Carry a fume hood ahead of the beam of a travelling cutting gantry.

- The hood weighs 8 kg. Its outer wall, 711 mm long, is welded to the arm's side from the front end back; the hood's centre of mass is about 400 mm back.
- Two 40 mm square posts stand on top of the arm, centred 795 and 980 mm behind its front end, and hang it from the gantry.
- A hand or a swinging plate may push the front end sideways with 300 N. The hood runs close beside the table, so the arm must not stay bent.
- Sparks, dust and damp; the inside must be able to be closed.
- Needed: 40 a year.

A long overhang, pushed both down and sideways, suits a square tube, which is equally stiff each way. I take 40 x 40 x 3 cold-formed section in S235: its top is as wide as the posts, so they weld on all round.

The sideways push governs. At the front post it gives 300 x 795 = 239 N m, and with a section modulus of 4,660 mm³ that is 51 MPa, far from yield. The hood's own weight bends the arm by only about 0.2 mm.

It is sawn 1,090 mm long, which takes both posts and runs 90 mm past the rear one. The ends are cut square, so flat caps can close them against damp. There are no holes; everything is welded on, and the arm is painted with the hood.

CAD program (FreeCAD, mm):

```python
"""Hood arm."""

import FreeCAD as App
import Part
from FreeCAD import Vector

EDGE_BREAK = 0.3  # ground by hand on cut sheet and sawn bar that is too big to tumble
ARM = 40
ARM_WALL = 3
ARM_LENGTH = 1090


def rounded_bar(w, h, radius, length):
    """A solid bar with rounded corners, centred on the z axis, from z = 0 up."""
    bar = Part.makeBox(w, h, length, Vector(-w / 2, -h / 2, 0))
    corners = [e for e in bar.Edges if e.BoundBox.ZLength > length / 2]
    return bar.makeFillet(radius, corners)


def box_section(w, h, wall, length):
    """A cold-formed hollow section (EN 10219)."""
    outside = rounded_bar(w, h, 2 * wall, length)
    inside = rounded_bar(w - 2 * wall, h - 2 * wall, wall, length)
    return outside.cut(inside)


def sawn_edges(bar, length):
    """The edges of a bar's two ends."""
    return [e for e in bar.Edges if abs(e.CenterOfMass.z - length / 2) > length / 4]


def deburred(piece, edges):
    """Breaks the cut edges of a piece that is too big to tumble."""
    return piece.makeChamfer(EDGE_BREAK, edges)


def make_hood_arm():
    arm = box_section(ARM, ARM, ARM_WALL, ARM_LENGTH)
    return deburred(arm, sawn_edges(arm, ARM_LENGTH))


result = make_hood_arm()
Part.show(result)
```
